Two parallel rods draw the outer sealing jaw of a packing machine shut. Positions in mm along the rod, jaws open, from the front guide bush's middle; minus is forward.

- Ball bushes, 16 bore and 37 long, at 0 and 340. The rod slides 46 back and returns, eight times a minute.
- A yoke, 30 thick, drives it at 203 through a vertical 5 mm pin.
- A crossbar, 12 thick with 12.2 bores, sits from −239 to −227. Its place must be adjustable, to set the jaws parallel.
- Both jaws have 16 mm bronze bushes, fitted over the front end. The foremost, 12 long, runs to −215 in sealing, and to −220 when something jams the jaws.
- The rear panel is at 415.
- Pull: 1160 / 2 = 580 N. Outer jaw and crossbar, about 2.6 kg on both rods, hang at −206.
- Oiled weekly; the jaws reach 200 °C.
- 1000 rods a year.

Balls run on this rod, so it needs a hard, ground surface. I take hardened shafting, 15.99 mm, and only machine its ends and one cross hole. It is 612 mm long.

The rear end stands 2.5 mm past the rear bush with the jaws open. Shut, it comes to 407 mm, 8 mm before the panel.

The front end is turned down to M12 over 30 mm, behind which lies a 3 mm undercut. A nut on each side of the crossbar clamps it and sets its place. As the thread is thinner than the rod, the jaws' bushes slide on over it. The full diameter starts at −217.5 mm, just ahead of the foremost bush in sealing. In a jam this bush runs 2.5 mm past it, and still has over 9 of its 12 mm on the rod. A sharp shoulder could score the bushes as they go on, so its edge has a 0.5 mm chamfer.

The 5 mm hole lies where the yoke sits, and no bush runs over it in use.

The outer jaw and crossbar put 12.8 N on each rod at 206 mm overhang. Under this it sags 12.8 × 206² × (206 + 340) / (3 × 210 000 × 3217) = 0.15 mm. A 12 mm rod would sag three times as much.

The model, in CadQuery:

```python
"""Jaw rod. z runs backward along it; the front guide bush's middle is at z = 74."""

from math import radians, sin
import cadquery as cq

SNUG = 0.01
ROD_D = 16
ROD_NOSE = -177
ROD_SHOULDER = -144
ROD_END = 435
RELIEF = 3
LEAD_IN = 0.5  # the shoulder's chamfer, over which the bushes go on
LINK_L = 124
ROCKER_Y = 176
ROCKER_R = 36
ROCKER_ANGLE = 40
ROCKER_DY = ROCKER_R * sin(radians(ROCKER_ANGLE))
YOKE_Y = ROCKER_Y - ROCKER_DY + LINK_L

rod = (
    cq.Workplane("XY", origin=(0, 0, ROD_NOSE))
    .circle(12 / 2)
    .extrude(ROD_SHOULDER - RELIEF - ROD_NOSE)
    .faces(">Z")
    .workplane()
    .circle(9.5 / 2)
    .extrude(RELIEF)
    .faces(">Z")
    .workplane()
    .circle((ROD_D - SNUG) / 2)
    .extrude(ROD_END - ROD_SHOULDER)
    .faces("<Z or >Z")
    .edges()
    .chamfer(1.2)
    .edges("%CIRCLE")
    .edges(cq.selectors.RadiusNthSelector(-1))
    .edges("<Z")  # the shoulder's outer edge
    .chamfer(LEAD_IN)
)

yoke_hole = (
    cq.Workplane("XZ", origin=(0, 0, YOKE_Y))
    .circle(5 / 2)
    .extrude(ROD_D / 2, both=True)
)

result = rod.cut(yoke_hole)
```
